The right carrying handle of a wafer lift has a square arm that turns on a stud. This stop locks it upright or folded forward. Datum: the stud's axis at the foot block's outer face; x outward, y forward, z up.
- Block: M3 thread at y 13, z 0; two hardened 3 mm pins, 4 mm proud, at y 11, z 5 and -5.
- Arm: 16 mm square, 1.6 mm chamfers. On its first 2 mm one corner is rounded to 8 mm radius, and that corner sweeps past the stop.
- With the arm home, at x 0, it must be locked both ways. Pulled out 5 mm, it must make a quarter turn.
- Lifting by the folded grip presses 1.3 kN forward on the stop, 6.4 mm off the axis.
- The housing's cover begins at z 12; the chamber roof is at z -19.
- 100 a year.

Thickness is what makes the lock work. Pulled out 5 mm, the arm has its rounded root between x 5 and 7 and its full square beyond. A stop 6.4 mm thick meets only the root, so the arm can turn. Pushed home, 4.4 mm of the square lies beside the stop with a 0.1 mm gap, and the arm is locked both ways.

The arm's 1.3 kN acts off centre. The pins, 10 mm apart, share it unequally: 1.3 × (0.5 + 6.4 / 10) = 1.5 kN on the worse one. It bears on 3 × 4 mm of aluminium with about 125 MPa, which 6061-T6 takes. The M3 screw then only keeps the stop from tipping off the block. Its head is sunk 3.2 mm, out of the hand's way.

The pin holes are 3.02 mm, so the stop slips over the pins, and 4.7 mm deep. The body is 9 × 19 mm with its two front corners cut off at 45°. It is milled from aluminium and anodised.

The model, in CadQuery:

```python
"""Right swivel stop. Its origin lies on the screw, in the face of the standoff block."""

import cadquery as cq

CLEAR = {3: 3.4, 4: 4.5, 5: 5.5, 6: 6.6}
SMALL_SINK_D = 6.5  # counterbore for M3
DOWEL_FIT = 0.02
ARM = 16
SWIVEL_T, SWIVEL_L, SWIVEL_NOSE, SWIVEL_DROP, SWIVEL_GAP, SWIVEL_SINK = 6.4, 9, 6.6, 11, 0.1, 3.2
SWIVEL_SCREW = 13
SWIVEL_PINS = [(-2, s * 5) for s in (-1, 1)]  # y, z from the stop's screw
PIN_D = 3
PIN_DEPTH = 4.7
PIN_FREE = PIN_D + DOWEL_FIT


def drill(d, depth):
    """A drill that enters at the origin along +x and ends in its cone."""
    return (
        cq.Workplane("XY")
        .polyline([(0, 0), (0, d / 2), (depth, d / 2), (depth + 0.3 * d, 0)])
        .close()
        .revolve(360, (0, 0), (1, 0))
    )


face = ARM / 2 + SWIVEL_GAP - SWIVEL_SCREW
stop = (
    cq.Workplane("XY")
    .box(SWIVEL_T, SWIVEL_L, SWIVEL_DROP + ARM / 2, centered=False)
    .translate((0, face, -SWIVEL_DROP))
    .edges("|X and >Y and >Z")
    .chamfer(ARM / 2 - SWIVEL_NOSE / 2)
    .edges("|X and >Y and <Z")
    .chamfer(SWIVEL_DROP - SWIVEL_NOSE / 2)
    .faces(">X")
    .workplane(origin=(0, 0, 0))
    .cboreHole(CLEAR[3], SMALL_SINK_D, SWIVEL_SINK)
)

# Two hardened pins take the 1.3 kN that 150 N on the grip put on the stop
for y, z in SWIVEL_PINS:
    stop = stop.cut(drill(PIN_FREE, PIN_DEPTH).translate((0, y, z)))

result = stop
```
